A furnace baffle of 430 g stands on end on two of these, with their axes 70 mm apart. It must not rock when someone presses down on the rim of its 120 mm disc with 1.5 N, 60 mm out from the line between the axes.

From the flat end of an alumina spigot, z = 0, an M12 alumina stud points down to z = -7 mm. It must not touch the bench. Your piece carries a bought alumina thin nut, 18 mm across flats and 6 mm high, whose upper face bears on the spigot at z = 0. In the same plane, the piece supports a loose quartz disc with a 17 mm hole.

Gloved fingers screw it on, with 3 N m at most. It must stay inside the disc's rim, which is 25 mm from its axis at the nearest point, and end above z = -10 mm. It goes into the furnace too: 1,050 °C, vacuum, no metal, nothing organic. Yearly need: 600.

Rocking decides the diameter. At 36 mm, less a 0.4 mm edge chamfer, the baffle tips at 4.2 x 17.6 / 42.4 = 1.7 N. A 24 mm foot would give way at 1.0 N. The wide round also gives gloved fingers something to turn, and it stays 7 mm inside the disc's rim.

The height is 7.5 mm, so the stud's tip stays 0.5 mm off the bench.

Alumina takes the heat and grows with the nut. The piece is a flat ring, die-pressed and fired, with only its upper face ground. A hexagon 18.4 mm across runs right through, so the ring leaves the die freely and the thread is open below. The nut is cemented in flush with the top, with 0.2 mm of alumina cement round it. The hexagon's corners are rounded to 1 mm, and 7.5 mm of wall remains outside them.

The model, in build123d:

```python
"""Foot, built up from the bench at z = 0: its top, at z = FOOT_H, is the brief's z = 0."""

from build123d import *

POST_CHAMFER = 0.4
FOOT_D, FOOT_H = 36, 7.5
NUT_AF = 18
CEMENT = 0.2
POCKET_R = 1


def hex_pocket():
    """The outline that turns a nut, with room for the cement."""
    with BuildSketch() as pocket:
        RegularPolygon(NUT_AF / 2 + CEMENT, 6, major_radius=False)
        fillet(pocket.vertices(), POCKET_R)
    return pocket.sketch


with BuildPart() as foot:
    with BuildSketch():
        Circle(FOOT_D / 2)
        add(hex_pocket(), mode=Mode.SUBTRACT)
    extrude(amount=FOOT_H)
    chamfer(foot.edges().filter_by(Plane.XY), POST_CHAMFER)

result = foot.part
```
